Air blown down a vent must not fall straight into the gas heater below, and this part turns it aside inside the draft hood. Heights are from the heater's top and distances from the hood's centre line. Flue gas at up to 200 °C rises through a throat 103 mm long and 170 mm wide, 210 mm up, and leaves by a 150 mm round outlet 397 mm up. The side walls' inner faces are 172.4 mm apart. The end skirts fall at 65° from level, starting 124 mm out at 397 mm up. Each side of the part must leave at least half the outlet's area, 88 cm². It goes in from below once the shell is closed, before the two sloping guides that form the throat, and is held by 4 mm rivets set from outside, 38.5 mm each side of centre and 305 mm up. A downdraft presses on it with 12 Pa. The yearly need is 2,000.

A shallow roof covers the throat and sheds air to both ends. At 15° it gives a downdraft a direction, yet lets rising flue gas leave the eaves nearly level. Each slope is 75 mm long, so the eaves are 145 mm apart and overhang the throat by about 21 mm a side. They stay 83.3 mm from the skirts, which leaves 83.3 x 172.4 mm = 144 cm² on each side.

The pressure load is only 12 Pa x 0.025 m² = 0.3 N, so 0.8 mm galvanised DX51D is ample. The blank is laser cut; the four tabs are folded first, then the ridge.

The tabs hang 24 mm down and put the 4.2 mm rivet holes near mid-depth. They start 2 mm from the ridge with 45° ends, because square ends would run into each other as the ridge closes. Over the tabs the part measures 171.6 mm, 0.4 mm clear of each wall, so it slides in and the rivets close the gap.

The model, in CadQuery:

```python
"""Baffle. Its origin is on the ridge, 328 mm above the heater's top, with Z up."""

from math import cos, radians, sin, tan
import cadquery as cq

T = 0.8                     # sheet thickness
R = 1                       # inside radius of its bends
WIDTH = 174                 # over the side panels
RIVET_PLAY = 0.4            # a side, so that guides and baffle slide in between the panels; the rivets close it
MITRE = 45                  # ends of flanges that meet at a fold
RELIEF = 2                  # between bends that meet
TAB = 24                    # riveted flanges of guides and baffle
BAFFLE_L = 75               # ridge to eave: the roof overhangs the throat
BAFFLE_SLOPE = 15           # shallow, so that the flue gas leaves its eaves nearly level
RIDGE_Z = 328
RIVET_HOLE = 4.2
UPPER_RIVET = (38.5, 305)   # x, z
BEND = R + T                # outside radius
INSIDE = WIDTH - 2 * (T + RIVET_PLAY)   # over the tabs of guides and baffle


def polar(start, length, angle):
    return start[0] + length * cos(radians(angle)), start[1] + length * sin(radians(angle))


def leg_outline(start, end, width, tapers):
    """The flat of a flange beyond its bend; its ends are cut at these angles to the bend."""
    leg = width - BEND
    first, last = (leg * tan(radians(90 - taper)) for taper in tapers)
    return [(start, 0), (end, 0), (end - last, -leg), (start + first, -leg)]


def flanges(start, end, over, width, tapers=(90, 90)):
    """Two flanges, folded down from the edges of a face on z = 0, from x = start to end."""
    y, z = over / 2 - BEND, -BEND   # centre of the bend
    bend = (
        cq.Workplane("YZ", origin=(start, 0, 0))
        .moveTo(y, 0)
        .threePointArc(polar((y, z), BEND, 45), (y + BEND, z))
        .lineTo(y + R, z)
        .threePointArc(polar((y, z), R, 45), (y, z + R))
        .close()
        .extrude(end - start)
    )
    leg = (
        cq.Workplane("XZ", origin=(0, over / 2, -BEND))
        .polyline(leg_outline(start, end, width, tapers))
        .close()
        .extrude(T)
    )
    return bend.union(leg).mirror("XZ", union=True)


# A roof over the throat that sheds a downdraft to the openings under the end skirts
x, z = polar((0, 0), BAFFLE_L, -BAFFLE_SLOPE)
inner_x, inner_z = polar((x, z), T, -90 - BAFFLE_SLOPE)
inner_ridge = -T / cos(radians(BAFFLE_SLOPE))
roof = (
    cq.Workplane("XZ")
    .polyline([(-x, z), (0, 0), (x, z), (inner_x, inner_z), (0, inner_ridge), (-inner_x, inner_z)])
    .close()
    .extrude(INSIDE / 2 - BEND, both=True)
    .edges("|Y").edges(cq.selectors.NearestToPointSelector((0, 0, 0)))
    .fillet(BEND)
    .edges("|Y").edges(cq.selectors.NearestToPointSelector((0, 0, inner_ridge)))
    .fillet(R)
)

tabs = flanges(RELIEF, BAFFLE_L, INSIDE, TAB, (MITRE, 90)).rotate((0, 0, 0), (0, 1, 0), BAFFLE_SLOPE)
rivet_holes = (
    cq.Workplane("XZ")
    .pushPoints([(side * UPPER_RIVET[0], UPPER_RIVET[1] - RIDGE_Z) for side in (-1, 1)])
    .circle(RIVET_HOLE / 2)
    .extrude(WIDTH / 2, both=True)
)

result = (
    roof
    .union(tabs)
    .union(tabs.rotate((0, 0, 0), (0, 0, 1), 180))
    .cut(rivet_holes)
)
```
